- A small lever inside a circuit breaker must return to its catch after each trip. This spring turns it back.
- Datum: the lever's axis; x and y across it, z along it.
- It sits round the lever's hub, 5.8 mm in diameter and ending at z 5.6, between the lever's face at z 4.7 and a ring of the cover at z 6.6. Inside the ring, a boss of the cover 5.2 mm in diameter reaches down to z 5.8.
- It bears on two posts: one on the lever, touched at (−8, −3.5) and pushed toward −y; one on the carrier, touched at (−5, 3.5) and pushed toward +y.
- Moment: at least 2.5 N mm at rest, and at most 6 N mm with the lever turned 20° against it.
- Warm, dry air; thousands of operations.
- 2,000,000 a year.

The moment is small and the height is only 1.9 mm, so a torsion spring of few turns round the hub suits better than a compression spring, which would need seats of its own.

**Size.** 0.4 mm spring steel wire, as fitted 2.5 turns at 6.6 mm mean diameter. The inside is 6.2 mm, 0.2 mm clear of the hub all round, and the coils stand 1.5 mm high.

**Moment.** With the legs counted in, the rate is about 4.4 N mm per radian. Fitted 40° from free, the spring gives 3.1 N mm; 20° further it gives 4.6 N mm. The wire then sees 32 x 4.6 / (π x 0.4³) = 730 MPa, moderate for spring wire this thin.

**Legs.** The half turn brings both legs out on the same side, 8.8 and 6.5 mm long, so each passes its post. They lie level, as the winder leaves them. The model shows them parallel, as fitted. The spring must be wound with its legs spread 40° apart, which makes 2.39 turns at 6.9 mm mean diameter; wound with parallel legs, it would give no moment at rest. Stress relief keeps the angle steady.

The model, in CadQuery:

```python
"""Trip spring, drawn as fitted; free, its legs stand 40 degrees apart.

The origin is on the lever's axis at the brief's z 5; -Y here is the brief's -x, and +X its -y.
"""

from math import cos, radians, sin
import cadquery as cq


def polar(radius, angle):
    return radius * cos(radians(angle)), radius * sin(radians(angle))


TRIP_SPRING = (0.4, 3.3, 0.45, 2.5, 8.8, 6.5)


def wound(wire, radius, pitch, turns, first, last):
    """Wire wound right-handed about Z, from +X, with level legs."""
    path = cq.Wire.makeHelix(pitch, pitch * turns, radius)
    part = (
        cq.Workplane("XZ")
        .center(radius, 0)
        .circle(wire / 2)
        .sweep(path, isFrenet=True)
    )
    ends = (
        (0, 0, first, -90),
        (360 * turns, pitch * turns, last, 360 * turns + 90),
    )
    for angle, height, length, way in ends:
        plane = cq.Plane(
            origin=(*polar(radius, angle), height),
            xDir=(*polar(1, angle), 0),
            normal=(*polar(1, way), 0),
        )
        part = part.union(cq.Workplane(plane).circle(wire / 2).extrude(length))
    return part


result = wound(*TRIP_SPRING)
```
